- Four of these keep a battery module level while suction cups carry it. 200 a year.
- Datum: the underside of the gripper's plate. The plate is 12 mm thick, with a 4.5 mm hole for each steady and an M4 × 20 screw from above.
- The cups' lips hang 20 mm below the datum and give a little when they seal.
- On a lid, the steady meets a flat plastic face with a 14 mm hole on its axis.
- On an empty holder, it enters a round pocket 18.75 mm wide and 13 mm deep, with a 14 mm hole in its floor. Pick errors are a few tenths of a millimetre.
- The cups' spare pull is 41 N. In a swing, two steadies may take all of it.
- It must not mark the plastic.

The cups must touch first and then draw the work against something firm. The steady is therefore 19 mm long, 1 mm short of the cups' lips.

Its diameter is settled from both sides. At 17 mm it enters the 18.75 mm pocket with almost 0.9 mm to spare all round. Its flat end, 16 mm across inside the broken edge, still bridges the 14 mm hole and lands on the rim.

Acetal is softer than metal on moulded plastic and slides easily into the pocket. The load is small: 21 N on the ring between 14 and 16 mm, 47 mm², is 0.4 MPa.

The piece is turned from rod, tapped and parted off. The M4 thread is 10 mm long. The screw enters 8 mm, two diameters, and does not reach the bottom.

The model, in CadQuery:

```python
"""Steady."""

import cadquery as cq

COARSE = {3: 0.5, 4: 0.7, 5: 0.8, 6: 1.0, 8: 1.25}  # ISO 261 pitches

STEM_CUP_L = 20
STEADY_L = STEM_CUP_L - 1
STEADY_D = 17
STEADY_EDGE = 0.5
TAP_D, TAP_L = 4, 10


def make_steady():
    # Blind tapped hole, drilled three pitches deeper than its thread
    depth = TAP_L + 3 * COARSE[TAP_D]
    return (
        cq.Workplane("XY")
        .circle(STEADY_D / 2)
        .extrude(-STEADY_L)
        .faces("<Z or >Z")
        .edges()
        .chamfer(STEADY_EDGE)
        .cut(cq.Workplane("XY").circle(TAP_D / 2).extrude(-depth))
    )


result = make_steady()
```
